Background: a welding robot's turning turret has an opening in its roof for fitting and servicing a motor. This part closes it. Dimensions are from the turret's axis, x to the rear, y to the right as seen facing forwards.
- Opening: x from -6 rearwards, y from -120 to 72, bounded at the rear by a 153 mm radius.
- Flat seat around it, 7 mm below the roof, reaching to x = -24, y = -140 and 90, and to the turret's rim at 163 mm radius.
- M5 threads at (-13, -127), (-13, -24), (-13, 79), (56, -127) and (122, 79).
- At (86, -100) a 52 mm boss with a blind 40 mm bore, 24 mm deep, ends level with the seat. A rubber buffer 30 mm thick stands up out of it and swells when struck.
- Apart from the buffer, nothing may stand above the roof. Spatter and dust stay out; sealing paste is available.

A flat plate does this, laser cut from 2 mm DC01 and painted. Steel stands up to spatter, and the laser cuts the curved rear edge and all holes in one go without a tool.

I let the lid overlap the opening by 14 mm at the front and sides, enough for the screws and a bead of sealing paste. At the rear it follows a 162 mm radius, 1 mm inside the turret's rim. With button heads 2.75 mm high it stands 4.75 mm above the seat, so it stays below the roof.

The buffer needs its full 40 mm bore to swell in, so the lid has a 40 mm hole there. The boss leaves a 6 mm ring under the hole's edge, and paste on that ring keeps the turret closed although the buffer passes through.

The model, in CadQuery:

```python
"""Turret lid."""

import math
import cadquery as cq

CLEAR = {5: 5.5}
LID = 2

TURRET_D = 326
WELL = (86, -100)
WELL_D = 40
HATCH = (-6, 170, -120, 72)
LID_POINTS = [(-13, -127), (-13, -24), (-13, 79), (56, -127), (122, 79)]


def hatch(rim):
    """The opening over the J1 motor, grown by a rim."""
    left, low, high = HATCH[0] - rim, HATCH[2] - rim, HATCH[3] + rim
    radius = min(TURRET_D / 2 - 10 + rim, TURRET_D / 2 - 1)
    return (
        cq.Workplane("XY")
        .moveTo(left, low)
        .lineTo(math.sqrt(radius**2 - low**2), low)
        .threePointArc((radius, 0), (math.sqrt(radius**2 - high**2), high))
        .lineTo(left, high)
        .close()
    )


result = (
    hatch(14)
    .extrude(LID)
    .edges("|Z and <X")
    .fillet(6)
    .faces(">Z")
    .workplane(origin=(0, 0, LID))
    .pushPoints(LID_POINTS)
    .hole(CLEAR[5])
    .faces(">Z")
    .workplane(origin=(0, 0, LID))
    .pushPoints([WELL])
    .hole(WELL_D)
)
```
